Two arms hold a float that keeps a pool cleaner upright and doubles as its handle. This is the float's middle; two caps welded on its ends make it airtight. Datum: centre of the barrel, on its axis.

- Arms: 6 mm thick, inner faces at ±21.5 mm, holes 47.6 mm with a keyway 4.2 mm wide and 1 mm deep. Both must stay in line.
- Caps: weld onto the end faces at ±27.9 mm, on a 45.4 mm circle; their lugs need a 43.4 mm bore there.
- The cleaner's tube passes 25.8 mm from the axis.
- Enclosed air: 75 cm³ or more without the caps.
- 3 m of water outside; 100 N sideways from the owner's hand.
- Sun, chlorinated water. 40,000 a year.

Air volume sets the bore and the tube below sets the outside. At 51.4 mm across, the barrel just clears the tube. Its bore is 43.4 mm at the ends and 42.8 mm in the middle, which gives π × 21.55² × 55.8 = 81 cm³.

Beyond ±21.5 mm it steps down to 47.4 mm to carry the arms. The step is 1.8 mm high, and 100 N on it is only 0.4 MPa. A key, 4 mm wide, on each seat holds both arms in line.

The ends are plain rings 1.9 mm wide, so the whole end can be welded.

The mould parts round the middle, and each half carries half of the core; inside and outside both taper from there. ASA stands the sun and welds well ultrasonically.

CAD program (CadQuery, mm):

```python
"""Float barrel."""

import math
import cadquery as cq

DRAFT = math.tan(math.radians(0.6))
FLOAT_R = 25.7
FLOAT_SEAT_R = 23.7
FLOAT_BORE_R = 21.7
ARM_Y = 21.5
ARM_T = 6
ARM_PLAY = 0.4
KEY_W = 4
KEY_H = 1
FLOAT_END = ARM_Y + ARM_T + ARM_PLAY


def turned(points):
    """A solid of revolution about z through (radius, z) points."""
    return cq.Workplane("XZ").polyline(points).close().revolve(360, (0, 0), (0, 1))


def make_float_barrel():
    half = [(FLOAT_R - ARM_Y * DRAFT, ARM_Y), (FLOAT_SEAT_R, ARM_Y), (FLOAT_SEAT_R - 0.07, FLOAT_END), (FLOAT_BORE_R, FLOAT_END)]
    barrel = turned([(FLOAT_R, 0), *half, (FLOAT_BORE_R - FLOAT_END * DRAFT, 0), *[(r, -z) for r, z in half[::-1]]])
    # keys that keep the two arms in line
    keys = (
        cq.Workplane("XY")
        .pushPoints([(-FLOAT_SEAT_R, 0, ARM_Y + 1.4), (-FLOAT_SEAT_R, 0, -ARM_Y - 1.4)])
        .box(2 * KEY_H - 0.3, KEY_W, 3)
    )
    return barrel.union(keys)


result = make_float_barrel()
```
